At each end of a gearbox's eccentric we need a part that keeps a roller cage in place and fills the 4 mm to the next piece on the shaft. One design should serve both ends, so 4,000 a year.

The shaft is 25.01 mm and turns at 2,000 r/min. The cage is a ring 48 mm inside and 56 mm outside, centred 4 mm off the shaft's axis. It runs in a disc with a 60 mm bore, also 4 mm off, which this part must not touch.

At one end the next piece is a collar with a flat face from 31 to 42 mm. At the other it is a ball bearing. Only its inner ring, about 34 mm outside, may be touched; the outer ring begins at 43 mm and turns the other way. The bearing's 52 mm seat starts 0.6 mm from the eccentric. Gear oil wets everything.

Two different diameters are wanted, so the spacer is a flange with a hub. The flange is 50 mm across. On its near side the cage lies 20 to 24 mm from the axis, and the flange's 25 mm radius covers it fully. The disc's bore comes no nearer than 26 mm, which leaves 1 mm. The flange also clears the bearing's 52 mm seat by 1 mm all round.

The hub is 34 mm across, so it presses on the bearing's inner ring and stays well clear of the outer one. Against the collar it bears on a narrow ring about 1.2 mm wide. Flange and hub are 2 mm each and fill the 4 mm.

The bore is 25.1 mm and slides on by hand, since the neighbours hold the spacer endwise. It is turned from C45 tube and hardened, and the flange's face is ground flat because the cage rubs there.

CAD program (CadQuery, mm):

```python
"""Eccentric spacer."""

import cadquery as cq

SPACER_D, SPACER_HUB_D, SPACER_BORE, SPACER_L = 50, 34, 25.1, 4
CHAMFER, FILLET = 0.3, 0.5

flange_r, hub_r, bore_r = SPACER_D / 2, SPACER_HUB_D / 2, SPACER_BORE / 2
flange_l = SPACER_L / 2

spacer = (
    cq.Workplane("XZ")
    .moveTo(bore_r, 0)
    .lineTo(flange_r - CHAMFER, 0)
    .lineTo(flange_r, CHAMFER)
    .lineTo(flange_r, flange_l - CHAMFER)
    .lineTo(flange_r - CHAMFER, flange_l)
    .lineTo(hub_r + FILLET, flange_l)
    .tangentArcPoint((hub_r, flange_l + FILLET), relative=False)
    .lineTo(hub_r, SPACER_L - CHAMFER)
    .lineTo(hub_r - CHAMFER, SPACER_L)
    .lineTo(bore_r + CHAMFER, SPACER_L)
    .lineTo(bore_r, SPACER_L - CHAMFER)
    .close()
    .revolve(360, (0, 0, 0), (0, 1, 0))
)

result = spacer
```
